- Takes the drive of a sub-micro servo from its last pinion to the lever outside; ±60° in use.
- Datum: top face of the idler gear below, z up.
- Driven by a 9-tooth acetal pinion, module 0.3, 4.37 mm away, from z = 0 to 2.65.
- Turns a potentiometer shaft, Ø1.0 with a flat leaving 0.8 mm, ending at z = 2.55.
- Runs in a Ø3.96 hole from z = 4.0 to 5.0. Room below it: Ø6.6 to z = 2.35, then closing in at 45° to Ø6.1.
- Stop ribs, from 2.35 mm radius outward and z = 2.8 to 4.0, have faces 70° either side of the pinion's direction. They must stop it at ±90°.
- Above z = 5.05: 20-tooth spline, Ø3.7, 3.4 mm long, and a 1.4 mm tapping screw entering 4.1 mm.
- Loads: 63 mN m; 20 N down, onto the idler's core (Ø2.17); 6.6 N sideways at the top.
- 500,000 a year.

Wheel, journal and spline are one moulding, so no joint between them can slip. The centres call for 20 teeth. They carry 63 / 3.0 = 21 N, an estimated 95 MPa, which plain nylon would not bear; glass-filled nylon yields at 110.

The journal is Ø3.9, with 0.06 mm of play. A Ø4.5 collar under it takes any pull against the roof. Below the wheel, a Ø2.2 ring passes the 20 N push to the idler's core and keeps the wheel itself clear.

A 40° lug, 2.9 mm in radius, points away from the pinion and meets the ribs after 90° each way. It fills tooth gaps that never come into mesh.

The keyed bore is only 0.01 mm tight, since filled nylon hardly stretches. From the top, a Ø1.1 pilot hole, 4.6 mm deep, takes the screw. A 0.9 mm floor separates the two.

The teeth's upper ends are chamfered as a lead-in for the cover.

The part in CadQuery (millimetres):

```python
"""Output gear. Origin: on the axis, in the wheel's lower face, 0.15 above the brief's datum. The ring under it bears on the idler."""

from math import acos, cos, hypot, pi, radians, sin, sqrt, tan
import cadquery as cq

BOTTOM_H, MIDDLE_H, TOP_H = 6.6, 7.8, 4.4
ROOF = 1.05  # thick enough to fill; thinner only beside the wheels, motor and screws
DRAFT = 0.5
LEAN = tan(radians(DRAFT))
TOWER_H = 4.0
END_PLAY = 0.05
SLIP = 0.04
FREE = 0.15
OUTPUT_PRESS = 0.01  # on the greased shaft: filled nylon hardly stretches, and the potentiometer's base takes the push
LEAD_IN = 0.1
HORN_PILOT, HORN_PILOT_L, HORN_PILOT_MOUTH = 1.1, 4.6, 1.7
STAGES = [(0.15, 10, 29), (0.15, 10, 45), (0.3, 9, 20), (0.3, 9, 20), (0.3, 9, 20)]  # coarse at the end, to bear a stall within walls that fill
PINION_TEETH = [(1.4, 1.85), (1.4, 1.85), (1.3, 1.8), (1.15, 1.55), (1.3, 1.85)]  # addendum and thickness in modules; the weaker plastic takes the thicker teeth
WHEEL_ADDENDUM, ROOT_CLEARANCE = 0.7, 0.25  # in modules
PRESSURE_ANGLE, CENTRE_ALLOWANCE = 20, 0.02
BACKLASH = [0.04, 0.02, 0.02, 0.02, 0.02]  # at the opened centres; the first wheel swells in damp air, and its pinion grows on the shaft
CENTRES = [m * (pinion + wheel) / 2 + CENTRE_ALLOWANCE for m, pinion, wheel in STAGES]
PIN_BOSS_H = 0.1
WHEEL_FACES = [0.75, 0.8, 0.75, 1.35, 2.5]  # FREE lies between one wheel and the next
GATE_WELL_D, GATE_WELL_H, GATES, GATE_R = 0.8, 0.2, 3, [1.3, 2.2, 1.9, 1.9, 1.9]  # wells that sink each wheel's pin gates below its face
TOOTH_CHAMFER = 0.4  # on the upper ends of the long teeth, as a lead-in for their mates and the cover
OUTPUT_COLLAR_D, JOURNAL_D, OUTPUT_BORE_L, THRUST_RING_D = 4.5, 3.9, 2.8, 2.2
SPLINE_TEETH, SPLINE_D, SPLINE_ROOT_D, SPLINE_L, SPLINE_END_R = 20, 3.7, 3.3, 3.4, 0.4  # 20T sub-micro servo spline
LUG_R = 2.9
LUG_ANGLE = 40
POT_SHAFT_D = 1.0
POT_FLAT = 0.8
SEAM_Z = BOTTOM_H + MIDDLE_H
TOWER_Z = SEAM_Z + TOP_H + TOWER_H
PIN_BOSS_Z = SEAM_Z + PIN_BOSS_H
GEAR_2_Z = PIN_BOSS_Z + END_PLAY
GEAR_3_Z = GEAR_2_Z + WHEEL_FACES[1] + FREE
GEAR_4_Z = GEAR_3_Z + WHEEL_FACES[2] + FREE
OUTPUT_Z = GEAR_4_Z + WHEEL_FACES[3] + FREE
OUTPUT_H = TOWER_Z + SPLINE_L - OUTPUT_Z


def polar(radius, angle):
    return radius * cos(angle), radius * sin(angle)


def level(z):
    return cq.Workplane("XY", origin=(0, 0, z))


def base_radius(teeth):
    return teeth / 2 * cos(radians(PRESSURE_ANGLE))


def involute(teeth, radius):
    """The angle by which a flank has leaned in at this radius, in modules, since the pitch circle."""
    alpha = radians(PRESSURE_ANGLE)
    roll = acos(min(base_radius(teeth) / radius, 1))
    return tan(roll) - roll - tan(alpha) + alpha


def gear_teeth(stage, teeth, addendum, thickness, mate_addendum):
    """Involute spur outline, with a tooth centred on +x. Below the mate's last contact the flanks flare out into the root."""
    module, pinion, wheel = STAGES[stage]
    mate = pinion + wheel - teeth
    tip_r, root_r = teeth / 2 + addendum, teeth / 2 + CENTRE_ALLOWANCE / module - mate_addendum - ROOT_CLEARANCE
    mate_reach = sqrt((mate / 2 + mate_addendum) ** 2 - base_radius(mate) ** 2)
    form_r = hypot(base_radius(teeth), max((pinion + wheel) / 2 * sin(radians(PRESSURE_ANGLE)) - mate_reach, 0))
    middle_r = (form_r + tip_r) / 2

    def flank(radius, tooth, side):
        return polar(module * radius, 2 * pi * tooth / teeth + side * (thickness / teeth - involute(teeth, radius)))

    def flare(foot):
        return foot[0] * root_r / form_r, foot[1] * root_r / form_r

    outline = level(0).moveTo(*flank(root_r, -0.5, 0))
    for k in range(teeth):
        rise, fall = flank(form_r, k, -1), flank(form_r, k, 1)
        outline = (
            outline.bezier([flare(rise), rise], includeCurrent=True)
            .threePointArc(flank(middle_r, k, -1), flank(tip_r, k, -1))
            .threePointArc(flank(tip_r, k, 0), flank(tip_r, k, 1))
            .threePointArc(flank(middle_r, k, 1), fall)
            .bezier([flare(fall), flank(root_r, k + 0.5, 0)], includeCurrent=True)
        )
    return outline.close()


def wheel_teeth(stage):
    """The wheel's teeth fill the pinion's gaps but for the backlash."""
    module, pinion, teeth = STAGES[stage]
    pinion_addendum, pinion_thickness = PINION_TEETH[stage]
    opened = (pinion + teeth) * involute(pinion + teeth, CENTRES[stage] / module)
    return gear_teeth(stage, teeth, WHEEL_ADDENDUM, pi + opened - pinion_thickness - BACKLASH[stage] / module, pinion_addendum)


def chamfered_teeth(stage, face):
    """The wheel's outline drawn out to that face width, with the teeth's upper ends chamfered."""
    module, _, teeth = STAGES[stage]
    tip_r = module * (teeth / 2 + WHEEL_ADDENDUM)
    blank = level(0).circle(tip_r + FREE).extrude(face).faces(">Z").edges().chamfer(TOOTH_CHAMFER + FREE)
    return wheel_teeth(stage).extrude(face).intersect(blank)


def spline_teeth(z):
    """Serrations with round crests and roots."""
    tip_r, root_r, pitch = SPLINE_D / 2, SPLINE_ROOT_D / 2, 2 * pi / SPLINE_TEETH
    mean_r = (tip_r + root_r) / 2
    outline = level(z).moveTo(*polar(mean_r, -pitch / 4))
    for k in range(2 * SPLINE_TEETH):
        middle = k * pitch / 2
        outline = outline.threePointArc(polar(root_r if k % 2 else tip_r, middle), polar(mean_r, middle + pitch / 4))
    return outline.close()


def sector(inner_r, outer_r, middle, width, z):
    start, mid, end = [radians(middle + side * width / 2) for side in (-1, 0, 1)]
    return (
        level(z)
        .moveTo(*polar(inner_r, start))
        .lineTo(*polar(outer_r, start))
        .threePointArc(polar(outer_r, mid), polar(outer_r, end))
        .lineTo(*polar(inner_r, end))
        .threePointArc(polar(inner_r, mid), polar(inner_r, start))
        .close()
    )


def flatted_shaft(diameter, across_flat, z, tight=0.0):
    radius = (diameter - tight) / 2
    flat_x = across_flat - (diameter + tight) / 2
    flat_y = sqrt(radius**2 - flat_x**2)
    return level(z).moveTo(flat_x, -flat_y).lineTo(flat_x, flat_y).threePointArc((-radius, 0), (flat_x, -flat_y)).close()


wheel_top, collar_top, journal_top = WHEEL_FACES[4], TOWER_Z - ROOF - END_PLAY - OUTPUT_Z, OUTPUT_H - SPLINE_L
ring_h = FREE - END_PLAY

gear = chamfered_teeth(4, wheel_top)
gear = gear.union(level(-ring_h).circle(THRUST_RING_D / 2).extrude(ring_h))

# collar and journal
neck = (
    cq.Workplane("XZ")
    .polyline([
        (0, wheel_top),
        (OUTPUT_COLLAR_D / 2, wheel_top),
        (OUTPUT_COLLAR_D / 2 - (collar_top - wheel_top) * LEAN, collar_top),
        (JOURNAL_D / 2, collar_top),
        (JOURNAL_D / 2, journal_top - LEAD_IN),
        (JOURNAL_D / 2 - LEAD_IN, journal_top),
        (0, journal_top),
    ])
    .close()
    .revolve(360, (0, 0, 0), (0, 1, 0))
)
gear = gear.union(neck)
gear = gear.union(sector(JOURNAL_D / 2, LUG_R, 180, LUG_ANGLE, 0).extrude(collar_top - END_PLAY))  # stop lug, among teeth that never mesh

# spline with a rounded end
spline = (
    level(collar_top)
    .circle(SPLINE_D / 2 + SLIP)
    .extrude(OUTPUT_H - collar_top)
    .faces(">Z")
    .edges()
    .fillet(SPLINE_END_R)
    .intersect(spline_teeth(collar_top).extrude(OUTPUT_H - collar_top))
)
gear = gear.union(spline)
gear = gear.faces(">Z").workplane(origin=(0, 0, OUTPUT_H)).cskHole(HORN_PILOT, HORN_PILOT_MOUTH, 90, depth=HORN_PILOT_L)

# keyed to the potentiometer's shaft, whose end stays clear of the bore's floor
gear = gear.cut(flatted_shaft(POT_SHAFT_D, POT_FLAT, -ring_h, OUTPUT_PRESS).extrude(OUTPUT_BORE_L + ring_h))
mouth = cq.Solid.makeCone(
    POT_SHAFT_D / 2 + LEAD_IN,
    POT_FLAT - POT_SHAFT_D / 2 - LEAD_IN,
    POT_SHAFT_D - POT_FLAT + 2 * LEAD_IN,
    pnt=cq.Vector(0, 0, -ring_h),
)
gear = gear.cut(cq.Workplane(obj=mouth))
gate_wells = level(0).polarArray(GATE_R[4], 0, 360, GATES).circle(GATE_WELL_D / 2).extrude(GATE_WELL_H)
gear = gear.cut(gate_wells)

result = gear
```
